Cover for the cage of a small racing drone; it also carries the video antenna. Sizes are in the roof's own plane: u rearward from its datum, y sideways from the centre line.

1. Four M2 × 3 pan-head screws at u −20.7 and 20.5, y ±7.1, into threads 2 mm deep.
2. It rests on side walls whose inner faces are at y ±7.7 and outer faces at ±10.2. Ahead of u −22.7 the walls rise 1 mm beside it from y 7.7 outward.
3. The antenna's rubber grommet, at u 21.4 on the centre line, has a groove 3.2 mm in diameter and 1 mm wide. A coax plug 2.6 mm across passes through first.
4. The camera lens looks out under the front edge, near u −26.
5. The pilot ties loose wires to it with cable ties 2.2 × 1 mm.
6. Air must reach the electronics below.
7. It takes 8 N down anywhere between the screws. Outdoor use.
8. 3,000 a year.

The grommet's groove and the 3 mm screws both point to a 1 mm sheet. I take phenolic laminate: it is light, and it does not conduct next to the antenna. All features are plain cut-outs, so the roof is routed flat in one go.

Strength first. If it rested on the screws alone, 41.2 mm apart, 8 N at the middle would give 82 N mm. The vents leave about 13 mm of the 18 mm width there, so the stress is 82 / (13.2 × 1²/6) = 37 MPa. The laminate takes about 100 MPa, and the walls support the long edges as well.

The body is 18 mm wide, to lie on both walls. At u −22.5 it steps in to 15 mm, so the nose fits between the raised walls with 0.2 mm each side. The nose is set back 3.4 mm in the middle, over the lens. Two slanted slots, 2 mm wide, let air through, and four slots of 2.8 × 1.7 mm take the ties.

CAD program (OpenSCAD, mm):

```openscad
// Roof.

$fn = 96;

M2_CLEAR = 2.2;
ROUTER_R = 0.8;  // least inside corner of the routed plates
ROOF_T = 1;
SCREW_Y = 7.1;
ROOF_SCREW_U = [-20.7, 20.5];
LUG_W = 3.6;
ROOF_HALF = 9;
ROOF_NOSE_HALF = 7.5;
ROOF_ENDS = [-25.8, 24];
ROOF_VENTS = [[[-3.6, 0.2], [3.4, 4]], [[0.2, -1.6], [3.4, -4]]];
VENT_W = 2;
TIE_U = [-15, 12];
TIE_Y = 6;
TIE_SLOT = [2.8, 1.7];
ANTENNA_U = 21.4;
ANTENNA_HOLE = 3.2;  // the U.FL plug passes through it

function unit(v) = v / norm(v);

// The arc of radius r that rounds the corner p between its neighbours a and b.
function rounded(a, p, b, r) =
    let (
        u = unit(a - p),
        v = unit(b - p),
        half = acos(u * v) / 2,
        centre = p + unit(u + v) * r / sin(half),
        first = p + u * r / tan(half) - centre,
        start = atan2(first.y, first.x),
        sweep = -sign(cross(u, v)) * (180 - 2 * half),
        n = ceil($fn * abs(sweep) / 360)
    )
    [for (i = [0:n]) centre + r * [cos(start + sweep * i / n), sin(start + sweep * i / n)]];

// A face through corners [x, y, radius].
module outline(corners) {
    n = len(corners);
    xy = [for (c = corners) [c.x, c.y]];
    polygon([
        for (i = [0:n - 1])
            each rounded(xy[(i + n - 1) % n], xy[i], xy[(i + 1) % n], corners[i][2])
    ]);
}

// The corners of one side, and their mirror images across the x axis.
function symmetric(corners) = concat(
    corners,
    [for (i = [len(corners) - 1:-1:0]) [corners[i].x, -corners[i].y, corners[i][2]]]
);

// A slot between the centres of its round ends.
module slot(start, end, width) {
    hull()
        for (p = [start, end])
            translate(p) circle(d = width);
}

front = ROOF_ENDS[0];
rear = ROOF_ENDS[1];
step = ROOF_SCREW_U[0] - LUG_W / 2;
tie_reach = (TIE_SLOT[0] - TIE_SLOT[1]) / 2;

linear_extrude(ROOF_T)
    difference() {
        outline(symmetric([
            [front + 3.4, 2.6, 2],
            [front, 4.8, 1],
            [front, ROOF_NOSE_HALF, 0.8],
            [step, ROOF_NOSE_HALF, ROUTER_R],
            [step, ROOF_HALF, 0.5],
            [rear - 1.2, ROOF_HALF, 1.5],
            [rear, 3, 5]
        ]));
        for (j = [-1, 1], u = ROOF_SCREW_U)
            translate([u, j * SCREW_Y]) circle(d = M2_CLEAR);
        translate([ANTENNA_U, 0]) circle(d = ANTENNA_HOLE);
        for (u = TIE_U, j = [-1, 1])
            translate([u, j * TIE_Y])
                slot([-tie_reach, 0], [tie_reach, 0], TIE_SLOT[1]);
        for (vent = ROOF_VENTS)
            slot(vent[0], vent[1], VENT_W);
    }
```
